- Hose end of a suction pool cleaner: swivels on its pipe, takes the hose, and carries a free-running deflector ring.
- Datum: its lower rim, heights up the axis.
- Pipe: flange and washers, 44.5 mm across, between 9.9 and 15.3 mm; they must turn inside.
- Swivel nut: screws in from below to 9.9 mm. Root 44.6 mm, thread 1.4 mm high, 4 mm pitch, right-hand.
- Deflector: its hub stands at 18 mm, with bores of 46.1 mm there and 45.5 mm at 50 mm. Sprung tips close to 42 mm at 57 mm. It is pushed on, and pulled off, by hand from above.
- Hose: soft female cuff, 38 mm bore, from 59 mm up.
- Load: 100 N hose pull; 5 m³/h with 7 mm grit.
- Sun and pool water. 30,000 a year; the shop has no unscrewing moulds.

Three jobs are stacked along one tube. At the bottom a cup takes the nut's thread and guides the flange with 0.25 mm a side; its roof leaves 0.5 mm of end float so that the swivel stays free.

Next come the deflector's two journals, a step and the crest of a ball, nearly 30 mm apart so that knocks don't tilt the ring. A bead above the ball, 43.2 mm across, holds the sprung tips. Its underside slopes at 40°, which lets the ring be pulled off.

The hose end tapers from 36 to 38.8 mm and wedges in the cuff over its last 12 mm. How hard a soft cuff grips has to be tested. The neck, 38 mm outside with a wall of about 2.3 mm, sees 0.4 MPa at 100 N. The cup's roof, 2.2 mm thick under the step's groove, bends at well under 10 MPa.

It is injection moulded in ASA, for the sun. Jaws shape the journals and leave the hose taper without a seam; a loose core forms the inner thread. Solid down to the bore, the ball and the step would be about 6 mm thick beside the neck's 2.3 mm, so both journals would sink and might hide voids. Ring grooves down to 38 mm across therefore hollow them from outside and leave running rings 2 mm wide; the jaws form these too.

CAD program (build123d, mm):

```python
"""Hose spigot."""

import math
from build123d import *

DRAFT = 0.75                            # degrees, on walls
CORE_DRAFT = 0.55                       # degrees, in bores
FIT = 0.25                              # running play between mouldings
BAND_AT = 393
SLEEVE_TOP_AT = 402.9
BAND_TOP_AT = 411
BALL_AT, CATCH_AT, HOSE_AT, TIP_AT = 443, 450.4, 452, 494
FLANGE_R = 22.25
FLANGE_T = 3
WASHER_T = 1.2
PITCH, THREAD_H, CREST_W, FLANK, THREAD_PLAY = 4, 1.4, 1, 30, 0.3
RUN_OUT = 15                            # degrees, over which the end of a thread sinks into its wall
SWIVEL_ROOT_R, SWIVEL_TURNS = 22.3, 1.5
GRIPS = 12
END_FLOAT = 0.5                         # of the tightened swivel on the pipe's flange
BAND_R, BAND_LIP_R, BAND_LIP_H = 26.2, 27.6, 3
SPIGOT_NECK_R, BALL_R, SPIGOT_WALL = 19, 22.5, 2.2
CATCH_R = 21.6                          # the bead above the ball
CATCH_SLOPE, CATCH_LAND = 40, 0.3       # its underside, in degrees to the axis, lets the deflector be pulled off by hand
JOURNAL_H = 3.5                         # the step on which the foot of the deflector's hub runs
RUNNER_W = 2                            # step and ball are grooved down to the neck, and leave running rings this wide, which don't sink
HOSE_D, HOSE_CUFF_D, CUFF_GRIP = 36, 38, 0.8
FINGER_BARB = 0.6
FLANGE_AT = SLEEVE_TOP_AT + WASHER_T
PIPE_TOP_AT = FLANGE_AT + FLANGE_T
FLANK_STEP = CREST_W + (THREAD_H - THREAD_PLAY) * math.tan(math.radians(FLANK)) + 0.04  # from a thread to the one that it bears on
SWIVEL_THREAD_Z = 2.3
CATCH_CREST_AT = CATCH_AT + FINGER_BARB / math.tan(math.radians(CATCH_SLOPE))
JOURNAL_R = BALL_R + (BALL_AT - BAND_TOP_AT) * math.tan(math.radians(CORE_DRAFT))
SPIGOT_BORE_R = SPIGOT_NECK_R - SPIGOT_WALL
ROOF_AT = PIPE_TOP_AT + WASHER_T + END_FLOAT


def taper(length, angle=CORE_DRAFT):
    return length * math.tan(math.radians(angle))


def corners(points):
    """A face through (x, y) or (x, y, corner radius)."""
    area = sum(a[0] * b[1] - a[1] * b[0] for a, b in zip(points, points[1:] + points[:1]))
    with BuildSketch(mode=Mode.PRIVATE) as sketch:
        Polygon(*[p[:2] for p in (points if area > 0 else points[::-1])], align=None)
        for x, y, *radius in points:
            if radius and radius[0] > 0:
                fillet(sketch.vertices().sort_by_distance((x, y, 0))[0], radius[0])
    return sketch.sketch.face()


def turned(profile):
    """A body of revolution about Z through (r, z) or (r, z, corner radius)."""
    with BuildPart(mode=Mode.PRIVATE) as body:
        revolve(Plane.XZ * corners(profile), Axis.Z)
    return body.part


def thread(wall_r, height, z, angle, turns):
    """A ridge that stands on a round wall, inward if its height is negative, and climbs from z and that angle."""
    def section(turned_by, high):
        sunk = math.copysign(0.6, height)
        crest, foot = CREST_W / 2, CREST_W / 2 + taper(abs(high + sunk), FLANK)
        outline = [(wall_r - sunk, -foot), (wall_r + high, -crest), (wall_r + high, crest), (wall_r - sunk, foot)]
        return Location((0, 0, z + PITCH * turned_by / 360), (0, 0, angle + turned_by)) * (Plane.XZ * corners(outline))

    with BuildPart(mode=Mode.PRIVATE) as ridge:
        for k in range(round(2 * turns)):
            path = Location((0, 0, z + k * PITCH / 2), (0, 0, angle + 180 * k)) * Edge.make_helix(PITCH, PITCH / 2, wall_r)
            sweep(section(180 * k, height), path, is_frenet=True)
        for end, way in ((0, -1), (360 * turns, 1)):
            loft([section(end, height), section(end + way * RUN_OUT, -height / 10)], ruled=True)
    return ridge.part


def female_thread(root_r, z, turns, late=0):
    """The mate of the male thread with this root, begun so many degrees later; its crest clears that root by THREAD_PLAY."""
    return thread(root_r + THREAD_H + THREAD_PLAY, -THREAD_H, z + PITCH * late / 360, 90 + late, turns)


def rib(foot, head, foot_h, head_h, flat=0):
    """A grip rib from (r, z) to (r, z), standing foot_h and head_h proud; its crest is round, or so wide and flat."""
    with BuildPart(mode=Mode.PRIVATE) as body:
        for (r, z), high in ((foot, foot_h), (head, head_h)):
            with BuildSketch(Plane.XY.offset(z)):
                crest = [(r + high, -flat / 2, 0.8), (r + high, flat / 2, 0.8)] if flat else [(r + high + 0.6, 0, 1.2)]
                add(corners([(r - 1, -high - 1.8 - flat / 4), *crest, (r - 1, high + 1.8 + flat / 4)]))
        loft(ruled=True)
    return body.part


def spigot_cup():
    """The room for the swivel nut's thread, and above it the guide for the pipe's flange and its washers."""
    floor, roof = SLEEVE_TOP_AT - BAND_AT + 0.3, ROOF_AT - BAND_AT
    root_r, guide_r = SWIVEL_ROOT_R + THREAD_H + THREAD_PLAY, FLANGE_R + FIT
    return turned([(0, 0), (root_r + 0.4, 0), (root_r, 0.4), (root_r, floor), (guide_r + taper(roof - floor), floor + 0.8), (guide_r, roof, 0.3), (0, roof)])


def spigot_thread():
    """It runs on into the cup's floor, so that its core can unscrew, and bears on the lower flank of the swivel nut's."""
    return female_thread(SWIVEL_ROOT_R, SWIVEL_THREAD_Z - FLANK_STEP, SWIVEL_TURNS + 1, late=135)


def spigot_body():
    lip, ball, crest, hose, tip = (at - BAND_AT for at in (BAND_TOP_AT, BALL_AT, CATCH_CREST_AT, HOSE_AT, TIP_AT))
    lip_z, step, bore, groove = lip - BAND_LIP_H, lip + JOURNAL_H, SPIGOT_BORE_R, FINGER_BARB + 1.5 * FIT
    seat_r, tip_r, band_r = (HOSE_CUFF_D + CUFF_GRIP) / 2, HOSE_D / 2, BAND_R + taper(lip_z, DRAFT)
    # The running rings and the bead are 0.05 thicker at the neck on each grooved side, so that the jaws draw off
    runner, low, high = step - RUNNER_W, ball - RUNNER_W / 2, ball + RUNNER_W / 2
    bead = crest - taper(groove, 90 - CATCH_SLOPE)
    with BuildPart() as spigot:
        add(turned([(bore + taper(lip), 0), (BAND_R, 0, 0.5), (band_r, lip_z), (BAND_LIP_R, lip_z + 0.2, 0.8), (BAND_LIP_R, lip - 0.1, 1),
                    (SPIGOT_NECK_R, lip + 0.05, 0.5), (SPIGOT_NECK_R, runner - 0.05, 0.5), (JOURNAL_R, runner),
                    (JOURNAL_R, step - 0.6), (JOURNAL_R - 0.6, step), (SPIGOT_NECK_R, step + 0.3, 2),
                    (SPIGOT_NECK_R, low - 0.05, 0.5), (BALL_R, low, 0.6), (BALL_R, high, 0.6), (SPIGOT_NECK_R, high + 0.05, 0.5),
                    (SPIGOT_NECK_R, bead - 0.05, 0.5), (CATCH_R - groove, bead), (CATCH_R, crest),
                    (CATCH_R, crest + CATCH_LAND), (CATCH_R - 0.6, hose - 0.1, 0.6), (seat_r, hose, 0.6),
                    (tip_r, tip, 1), (tip_r - SPIGOT_WALL, tip), (bore - taper(hose - lip), hose)]))
        with PolarLocations(0, GRIPS):
            add(rib((BAND_R, 0.4), (band_r + 0.1, lip_z + 1), 0.9, 0.9))
        add(spigot_cup(), mode=Mode.SUBTRACT)
    return spigot.part


with BuildPart() as spigot:
    add(spigot_body())
    add(spigot_thread())

result = spigot.part
```
